This part clamps a vacuum viewport to an ISO-K63 port and carries the thin Kovar sleeve that holds its glass; 400 are needed a year. Measured up from the sealing face, it is 95 mm across and 12 mm thick, takes a centering lip up to 70 mm across and 2 mm high, seals on an O-ring at 81 mm diameter, gives claws a seat at 10 mm between 80 and 89 mm diameter behind a rim 90 mm across inside, and takes a 3 mm wire ring centred on its edge at 5 mm. The sleeve's foot, 70.15 mm outside, 68.3 mm inside and 0.5 mm thick, rests at 8 mm and must be joined vacuum-tight, with a 69.1 mm neck above it; it brings 390 N down, grows only 5.5 ppm/K in bakes to 150 °C, and has solder melting at 221 °C 5 mm above its underside.

Clean vacuum and a weldable joint suggest 304L, turned from hollow bar. It grows 17 ppm/K, so over 130 K it outgrows the sleeve by 0.10 mm on diameter. A solid shoulder would force all of that into the sleeve. I therefore stand the foot on a thin lip, 71 mm outside, with 5.5 mm free to flex. Its wall is 0.45 mm along the recess and thickens to 0.8 mm at the weld.

The recess is 70.1 mm across and 4.5 mm deep, since it also forms the lip's inside. A socket of 70.2 × 0.5 mm locates the foot, and the bore of 69.4 mm leaves the seam open to a laser from the vacuum side. A milled trench, 2.3 mm wide for a 2 mm cutter, frees the lip; its root has a 0.3 mm radius. Above it the bore opens to 75.8 mm, clear of cutter and neck. The hub is 78 mm across, inside the claws' reach.

The part in CadQuery (millimetres):

```python
"""Flange."""

import cadquery as cq

FLANGE_D = 95
FLANGE_T = 12
RECESS_D = 70.1  # 70 +0.2/0, takes the lip of an ISO63 centering ring
RECESS_DEPTH = 4.5
CLAW_D = 90  # groove for ISO-K claw clamps, between rim and hub
HUB_D = 78
CLAW_DEPTH = 2
WIRE_R = 1.5  # groove for the 3 mm retaining ring of an ISO-F collar
WIRE_Z = 5
RELIEF_D = 75.8  # frees lip and neck; wider, so that the trench's cutter passes clear of it
EDGE = 0.3  # broken edges
FINE_EDGE = 0.1  # edges and corners on thin walls
CORNER_R = 0.5  # free inside corners
WELD_LIP_D = 71
WELD_LIP_H = 6  # 5.5 of it flexes, from the root to the weld
WELD_Z = 8  # the socket's floor, on which the sleeve's foot shuts the seam
WELD_D = 69.4  # the bore at the seam: above the recess the lip thickens toward the weld
SOCKET_D = 70.2
TRENCH_D = 75.6
ROOT_R = 0.3
FOOT_H = 0.5
WELD_LIP_Z = WELD_Z + FOOT_H
ROOT_Z = WELD_LIP_Z - WELD_LIP_H
CLAW_Z = FLANGE_T - CLAW_DEPTH


def rims(*places):
    """Filter for the round edges at the given (diameter, z)."""
    return lambda edge: edge.geomType() == "CIRCLE" and any(
        abs(2 * edge.radius() - d) < 0.01 and abs(edge.Center().z - z) < 0.01
        for d, z in places
    )


taper_h = WELD_Z - RECESS_DEPTH

# Bore and relief
flange = (
    cq.Workplane("XY")
    .circle(FLANGE_D / 2)
    .extrude(FLANGE_T)
    .faces(">Z")
    .workplane()
    .cboreHole(WELD_D, RELIEF_D, FLANGE_T - WELD_LIP_Z)
)

# Centering recess, socket for the sleeve's foot, and the taper between them
for d, z, depth in (RECESS_D, 0, RECESS_DEPTH), (SOCKET_D, WELD_Z, FOOT_H):
    flange = flange.cut(
        cq.Workplane("XY", origin=(0, 0, z)).circle(d / 2).extrude(depth)
    )
flange = flange.cut(
    cq.Workplane(
        obj=cq.Solid.makeCone(
            RECESS_D / 2, WELD_D / 2, taper_h, pnt=cq.Vector(0, 0, RECESS_DEPTH)
        )
    )
)

# Trench round the weld lip
trench = (
    cq.Workplane("XY", origin=(0, 0, ROOT_Z))
    .circle(TRENCH_D / 2)
    .circle(WELD_LIP_D / 2)
    .extrude(WELD_LIP_H)
)
flange = flange.cut(trench).edges().filter(rims((WELD_LIP_D, ROOT_Z))).fillet(ROOT_R)

# Claw groove
claw_groove = (
    cq.Workplane("XY", origin=(0, 0, CLAW_Z))
    .circle(CLAW_D / 2)
    .circle(HUB_D / 2)
    .extrude(CLAW_DEPTH)
)
flange = flange.cut(claw_groove)

# Retaining ring groove
wire = cq.Workplane(
    obj=cq.Solid.makeTorus(FLANGE_D / 2, WIRE_R, pnt=cq.Vector(0, 0, WIRE_Z))
)
flange = (
    flange.cut(wire)
    .edges()
    .filter(rims((FLANGE_D, WIRE_Z - WIRE_R), (FLANGE_D, WIRE_Z + WIRE_R)))
    .fillet(EDGE)
)

# Corners and edges
flange = flange.edges().filter(rims((CLAW_D, CLAW_Z), (HUB_D, CLAW_Z))).fillet(CORNER_R)
flange = flange.edges().filter(rims((SOCKET_D, WELD_Z))).fillet(FINE_EDGE)
flange = (
    flange.edges()
    .filter(rims((FLANGE_D, FLANGE_T), (CLAW_D, FLANGE_T), (HUB_D, FLANGE_T)))
    .chamfer(EDGE)
)
flange = flange.edges().filter(rims((FLANGE_D, 0), (RECESS_D, 0))).chamfer(EDGE)
flange = (
    flange.edges()
    .filter(rims((RELIEF_D, FLANGE_T), (SOCKET_D, WELD_LIP_Z)))
    .chamfer(FINE_EDGE)
)

result = flange
```
